Sound enters a headset's microphone through this piece, which closes a plastic cup 9.6 mm across. The cup's mouth is 7.5 mm wide, and 1.3 mm below its rim lies the front of a soft boot, which needs a little room to swell. Inside the boot is the capsule, with a 0.8 mm sound port at its centre. A felt disc, 5.5 mm across and 1.5 mm thick, must stay centred over the port. A foam windscreen is pushed over the closed cup and pulled off again by hand. 50,000 a year.

The cover must shut the cup, yet be open to sound. Four 1.3 mm holes give 5.3 mm² in all, ten times the area of the capsule's port, so they do not choke it. They lie on a 3.4 mm circle, above the felt.

It is moulded in ABS, to be glued on the rim. The 1.4 mm disc has the cup's own 9.6 mm diameter, and its front edge is rounded by 1 mm, so the foam slides over without catching. A ring below, 7.4 mm outside and 5.6 mm inside, centres the cover in the mouth and the felt in the ring. It is 1.1 mm long, which keeps the boot in and still leaves it 0.2 mm to swell. Holes and ring all run along one axis, so the core pins are short and the mould is simple.

The model, in OpenSCAD:

```openscad
// Cover. It seats flush on the cup's rim, with a round nose for the windscreen; its spigot shuts in the boot and centres the felt.

$fn = 96;

GLUE = 0.2;  // play of glued seats, on the diameter
CUP_BORE = 7.4;
FELT_D = 5.5;
COVER_D = 9.6;
COVER_T = 1.4;
COVER_R = 1;
SPIGOT_L = 1.1;
SOUND_D = 1.3;
SOUND_R = 1.7;

eps = 0.01;

module nose() {
    rotate_extrude()
        polygon(concat(
            [[0, 0], [COVER_D / 2, 0]],
            [for (a = [0 : 360 / $fn : 90])
                [COVER_D / 2 - COVER_R + COVER_R * cos(a),
                 COVER_T - COVER_R + COVER_R * sin(a)]],
            [[0, COVER_T]]
        ));
}

module spigot() {
    translate([0, 0, -SPIGOT_L])
        linear_extrude(SPIGOT_L + eps)
            difference() {
                circle(d = CUP_BORE);
                circle(d = FELT_D + GLUE / 2);
            }
}

module cover() {
    difference() {
        union() {
            nose();
            spigot();
        }
        for (a = [45 : 90 : 315])
            rotate([0, 0, a])
                translate([SOUND_R, 0, -eps])
                    cylinder(d = SOUND_D, h = COVER_T + 2 * eps);
    }
}

cover();
```
